Design the piece that closes the foot of a twin-tube damper and joins it to the lower eye. Measure from the eye's axis, upwards. The eye is a ring 28 mm across and 18 mm wide, welded on. The body tube, 32 mm outside and 29 mm inside, starts at 27 mm and is welded on all round. A valve with a 24 mm round foot must sit centred with its underside at 28.5 mm, and is pressed down with about 2,000 N. It is lowered blind down the tube. Under it hang discs 17.5 mm across and a rivet head 11 mm across, down to 25.3 mm. Oil must pass from the tube to the underside of the valve through channels 1.7 mm high, which open at the rim of its foot. Landings send 6,000 N through the piece. It gets wet and muddy, and 100,000 a year are needed.

Everything is round except the seat for the eye, so the cup is cold formed from a slug of C10C steel, which also welds well. Only the 14 mm radius saddle is milled. Once welded, the body is painted against rust. The 15 mm neck carries 6,000 N / 177 mm² = 34 MPa and widens through a dome to the tube. A spigot of 28.8 mm, 4 mm long, centres the tube for the weld, which lies in the 32.4 mm band below it.

Inside, a ledge at 28.5 mm carries the valve in a 24.2 mm seat. The seat's wall is straight for only 0.8 mm, then opens as a funnel to 27.6 mm. The funnel catches the valve as it comes down the tube, and leaves the upper 0.9 mm of its channels open to the oil. But it takes the foot only up to 1.8 mm off centre, and the 29 mm bore lets it stray 2.5 mm, where it can land on the spigot's rim. So the press that lowers the valve must keep it within 1.5 mm of the tube's axis. The sump below is 19.5 mm wide, 1 mm clear of the discs all round, and its floor lies 3.3 mm under the rivet. That leaves 8 mm of solid steel above the eye.

The part in OpenSCAD (millimetres):

```openscad
// Base cup. z points up the tube, and z = 0 lies 12 mm above the eye's axis.

$fn = 96;

RING_D = 28;
RING_W = 18;
CUP_AT = 12;
NECK_D = 15;
NECK_H = 4.5;
DOME_D = 31;
DOME_H = 8.5;
CUP_H = 15;
WELD_BAND_W = 5;  // the seam weld's band, without its ripples
WELD_BAND_D = 32.4;
CUP_SPIGOT_D = 28.8;
CUP_SPIGOT_H = 4;
LEDGE_DEPTH = 2.5;
FUNNEL = 1.7;
SUMP_D = 19.5;
SUMP_Z = 10;
FOOT_D = 24;
FOOT_PLAY = 0.2;

function xy(corner) = [corner[0], corner[1]];
function unit(v) = v / norm(v);

// The arc that rounds corner p between its neighbours a and b.
function fillet(a, p, b, radius) =
    let (
        u = unit(a - p),
        v = unit(b - p),
        half = acos(u * v) / 2,
        centre = p + unit(u + v) * radius / sin(half),
        start = p + u * radius / tan(half) - centre,
        from = atan2(start[1], start[0]),
        sweep = (180 - 2 * half) * (cross(u, v) < 0 ? 1 : -1),
        steps = ceil($fn * abs(sweep) / 360)
    )
    [for (i = [0 : steps])
        let (angle = from + sweep * i / steps)
        centre + radius * [cos(angle), sin(angle)]];

// An outline from its corners, each [x, y] or [x, y, radius].
module profile(corners) {
    n = len(corners);
    polygon([
        for (i = [0 : n - 1])
            let (p = corners[i])
            each len(p) == 3
                ? fillet(xy(corners[(i + n - 1) % n]), xy(p), xy(corners[(i + 1) % n]), p[2])
                : [p]
    ]);
}

// Neck, dome and spigot outside; inside, a funnel leads the base valve onto a ledge that centres it over a sump.
module cup_section() {
    top = CUP_H + CUP_SPIGOT_H;
    ledge = top - LEDGE_DEPTH;
    band = CUP_H - WELD_BAND_W;
    seat = (FOOT_D + FOOT_PLAY) / 2;
    outside = [
        [0, 0],
        [NECK_D / 2, 0],
        [NECK_D / 2, NECK_H, 1.5],
        [DOME_D / 2, DOME_H, 2],
        [DOME_D / 2, band],
        [WELD_BAND_D / 2, band + 0.4],
        [WELD_BAND_D / 2, CUP_H],
        [CUP_SPIGOT_D / 2, CUP_H],
        [CUP_SPIGOT_D / 2, top]
    ];
    inside = [
        [seat + FUNNEL, top],
        [seat, top - FUNNEL],
        [seat, ledge],
        [SUMP_D / 2, ledge],
        [SUMP_D / 2, SUMP_Z, 2],
        [0, SUMP_Z]
    ];
    profile(concat(outside, inside));
}

module cup() {
    rotate_extrude() cup_section();
}

// saddle for the eye ring
module saddle() {
    translate([0, 0, -CUP_AT])
        rotate([90, 0, 0])
            cylinder(d = RING_D, h = RING_W, center = true);
}

difference() {
    cup();
    saddle();
}
```
